- Holds a floating heat sink down on a module: 5 to 15 N in all with the sink lifted 0.3 mm, and no lasting loss of force after a lift of 0.65.
- Datum: roof's upper face z 0, sink's middle x 0, y 0; mm.
- Sink: end ledges at z 1.5, y ±17.2 to ±20.9. Pins fill x ±8.05, y ±17.15, up to z 5.5, with a free gap y ±0.85 across the middle.
- Front: two roof hooks, 2.4 wide, x ±2.4, underside z 0.8, y −22.8 to −21.8.
- Rear: wall face y 23.425, with a catch 2.5 wide and 0.35 proud, tip facing down at z −3.
- The same set repeats every 19 in x.
- Fitted by hand, removable with a small blade. Service −55 to 105 °C.
- Three in each product, 600,000 a year.

The sink has to rise 0.65 mm under a few newtons, so four long tongues, 2.2 mm wide, reach in from the end straps and press the ledges at y ±17.95. The strip is full-hard 301 stainless, 0.2 mm, yield 965 MPa.

The die bends the tongues 13° (front) and 10° (rear) further than they sit. That gives an estimated 5.9 N at 0.3 mm and 8.7 N at 0.65 mm, at about 830 MPa, still to be tested. The slits beside them end round, which limits the stress peaks there.

The front strap turns back into a foot under the hooks. The rear one narrows to a 5.5 mm leg with an eye, whose 1 mm bar bears under the catch's tip. Side rails with an upturned edge tie the straps together. A bar 0.9 mm wide crosses between the sink's middle rows; it joins the rails in the die and keeps the clip from sliding. The main bends have a 0.8 mm radius, four thicknesses.

The model, in CadQuery:

```python
"""Clip."""

from math import tan
import cadquery as cq

T, R, SLIT = 0.25, 0.4, 0.3  # the cage's sheet and its inside radius (the clip has CLIP_T and CLIP_R); width of reliefs
FIT, PLAY = 0.04, 0.15  # play a side: across a sheet's thickness, and between cut edges
PITCH = 19  # QSFP cage, SFF-8683: each port is 18.75 x 8.85 between its walls
LANCE_L = 1.5
SINK_Y = -12.7
SINK_L = 42
LEDGE = 1.5
CLIP_T, CLIP_R, CLIP_TOP, STRAP_TOP = 0.2, 0.8, 2.9, 1.85
CLIP_END = 23.6  # middle of an end strap; the rear one lies just behind the rear wall
ARM_X, ARM_L, RAIL_IN, RAIL_L, RAIL_TOP = (7.1, 8.35), 5.2, 8.15, 42.6, 3.9
TONGUE_X, TONGUE_W, TONGUE_FLAT, TONGUE_L, TONGUE_TIP, TONGUE_CURL, TONGUE_R = 5.6, 2.2, 3.1, 5.4, 0.65, 0.1, 1.2
SLIT_W = ARM_X[0] - TONGUE_X - TONGUE_W / 2
TIE_W = 0.9  # a bar between the sink's middle rows joins the rails for the die, and keeps the clip from sliding
HOOK_Y, HOOK_Z = SINK_Y - SINK_L / 2 - PLAY - R - T, 2 * R
LEG_W, LEG_Z, CATCH_W, CATCH_Z, CATCH_BAR = 5.5, 0, 2.5, -3, 1  # the rear strap's leg, with an eye for a lance in the rear wall


def strip(plane, points, width, t=T, r=R):
    """Bent sheet whose middle runs through points on plane; r is the inside radius, or one for each bend."""
    points = [cq.Vector(*p) for p in points]
    radii = r if isinstance(r, tuple) else (r,) * (len(points) - 2)

    def side(along):
        return cq.Vector(-along.y, along.x) * (t / 2)

    start = points[0] + side((points[1] - points[0]).normalized())
    bent = cq.Workplane(plane).moveTo(start.x, start.y)
    # Along one face of the sheet, then back along the other
    for path, bends in ((points, radii), (points[::-1], radii[::-1])):
        for before, corner, after, radius in zip(path, path[1:], path[2:], bends):
            into, out = (corner - before).normalized(), (after - corner).normalized()
            setback = (radius + t / 2) * tan(into.getAngle(out) / 2)
            here = corner - into * setback + side(into)
            there = corner + out * setback + side(out)
            bent = bent.lineTo(here.x, here.y).tangentArcPoint(there, relative=False)
        last = side((path[-1] - path[-2]).normalized())
        for p in (path[-1] + last, path[-1] - last):
            bent = bent.lineTo(p.x, p.y)
    return bent.close().extrude(width / 2, both=True)


z, end, foot = CLIP_TOP - CLIP_T / 2, CLIP_END, HOOK_Z - CLIP_T / 2
sheet = dict(t=CLIP_T, r=CLIP_R)

# Frame with its two end straps; the front one turns back as a foot under the roof's hooks
frame = [(HOOK_Y - SINK_Y - FIT, foot), (-end, foot), (-end, z), (end, z), (end, CATCH_Z - CATCH_BAR)]
clip = strip("YZ", frame, 2 * ARM_X[1], **sheet)
level = cq.Workplane("XY", origin=(0, 0, STRAP_TOP + SLIT_W / 2))
opening = (
    level.rect(2 * RAIL_IN, 2 * (end - ARM_L)).extrude(CLIP_TOP)
    .edges("|Z").fillet(CLIP_R)
    .union(level.rect(2 * ARM_X[0], 2 * end + 1).extrude(CLIP_TOP))
    .cut(level.rect(2 * RAIL_IN, TIE_W).extrude(CLIP_TOP))
)
clip = clip.cut(opening)

for s in (-1, 1):
    rail = s * (ARM_X[1] + CLIP_R + CLIP_T / 2)
    clip = clip.union(strip("XZ", [(s * RAIL_IN, z), (rail, z), (rail, RAIL_TOP)], RAIL_L, **sheet))
    # Tongues that press the sink's ledges
    tongue = [(end, STRAP_TOP), (end, z), (end - TONGUE_FLAT, z), (end - TONGUE_L, LEDGE),
              (end - TONGUE_L - TONGUE_TIP, LEDGE + TONGUE_CURL)]
    spring = strip("YZ", [(s * y, h) for y, h in tongue], TONGUE_W, CLIP_T, (CLIP_R, TONGUE_R, TONGUE_R))
    for x in (-TONGUE_X, TONGUE_X):
        clip = clip.union(spring.translate((x, 0, 0)))

# The gaps beside the tongues end round, in the straps
gaps = (
    cq.Workplane("XZ", origin=(0, 0, STRAP_TOP + SLIT_W / 2))
    .slot2D(2 * TONGUE_X - TONGUE_W, SLIT_W)
    .pushPoints([(s * (ARM_X[0] - SLIT_W / 2), 0) for s in (-1, 1)])
    .circle(SLIT_W / 2)
    .extrude(end + 1, both=True)
)
clip = clip.cut(gaps)

# Rear strap: narrowed to a leg, so that it gives like the front one
rear = cq.Workplane("XZ", origin=(0, end, 0))
beside = (
    rear.pushPoints([(s * (PITCH + LEG_W) / 2, LEG_Z - PITCH / 2) for s in (-1, 1)])
    .rect(PITCH, PITCH)
    .extrude(CLIP_T, both=True)
    .edges("|Y").fillet(CLIP_R)
)
eye = (
    rear.pushPoints([(0, CATCH_Z + LANCE_L / 2)])
    .rect(CATCH_W + 2 * SLIT, LANCE_L)
    .extrude(CLIP_T, both=True)
    .edges("|Y").fillet(PLAY)
)
clip = clip.cut(beside).cut(eye)

result = clip
```
